Three swinging arms close the pins of a tire gripper. Each arm is a pair of flat plates, one above the other with a 16 mm gap, and you have the lower one. We need 60 a year.

The origin is the arm's pivot, where a 24 mm sleeve is pressed through both plates. The grip pin stands at x = 212 mm, with a 22 mm journal that swells into its body through a 6 mm fillet. The fillet starts 1.5 mm above your plate's underside. A link's M6 shoulder screw enters from above, 70 mm from the pivot at -28 degrees. A bar 25 mm wide fills the gap from x = 25 to 185.

The tire pushes the pin sideways with up to 940 N, as low as 182 mm under the arm. Between the gap and the gripper's base plate there are 10 mm, running clearance included.

The long pin acts as a lever on the two plates. With 8 mm plates their middles are 24 mm apart, so the lower one takes 940 × (182 + 4 + 24) / 24 = 8.2 kN. The same 8 mm leaves 2 mm of running clearance.

Round the 22 mm hole the end has a 19 mm radius, which leaves an 8 mm wall on each side and about 65 MPa. S355 carries that at every grip, and it can be welded to the bar, which closes the arm against twist. The pivot end has a 22 mm radius, 10 mm of metal round its sleeve.

The outline bulges to a 12 mm radius round the link's screw, so the crank is part of the same laser-cut plate. The screw's hole is tapped M6 right through. A 90 degree countersink, 25 mm wide on the underside, clears the pin's fillet. The two fitted holes are reamed after welding, in line with the upper plate.

CAD program (CadQuery, mm):

```python
"""Lower arm."""

import math
import cadquery as cq

ARM_LONG = 212
ARM_T = 8
ARM_ROOT = 22
ARM_END = 19
CRANK, CRANK_ANGLE, CRANK_END = 70, -28, 12
HUB_D = 24
FINGER_JOURNAL = 22
FINGER_SINK = FINGER_JOURNAL + 3  # the lower arm is countersunk for the fillet


def polar(r, angle, about=(0, 0)):
    return about[0] + r * math.cos(math.radians(angle)), about[1] + r * math.sin(math.radians(angle))


def heading(a, b):
    return math.degrees(math.atan2(b[1] - a[1], b[0] - a[0]))


def belt(*rounds):
    """The outline that runs anticlockwise round (x, y, radius)."""
    ways = [heading(a, b) + math.degrees(math.asin((a[2] - b[2]) / math.dist(a[:2], b[:2]))) for a, b in zip(rounds, rounds[1:] + rounds[:1])]
    x, y, r = rounds[0]
    outline = cq.Workplane("XY").moveTo(*polar(r, ways[-1] - 90, (x, y)))
    for k, (x, y, r) in enumerate(rounds):
        come, go = ways[k - 1], ways[k]
        turn = (go - come) % 360
        outline = outline.threePointArc(polar(r, come + turn / 2 - 90, (x, y)), polar(r, go - 90, (x, y)))
        if k < len(rounds) - 1:
            after = rounds[k + 1]
            outline = outline.lineTo(*polar(after[2], go - 90, after))
    return outline.close()


def make_lower_arm():
    crank = polar(CRANK, CRANK_ANGLE)
    arm = belt((0, 0, ARM_ROOT), (*crank, CRANK_END), (ARM_LONG, 0, ARM_END)).extrude(ARM_T)
    top = arm.faces(">Z").workplane(origin=(0, 0, ARM_T))
    arm = top.pushPoints([(0, 0)]).hole(HUB_D)
    arm = arm.pushPoints([crank]).hole(6)  # the link's shoulder screw, M6
    return (
        arm.faces("<Z")
        .workplane(origin=(ARM_LONG, 0, 0))
        .cskHole(FINGER_JOURNAL, FINGER_SINK, 90)
    )


result = make_lower_arm()
```
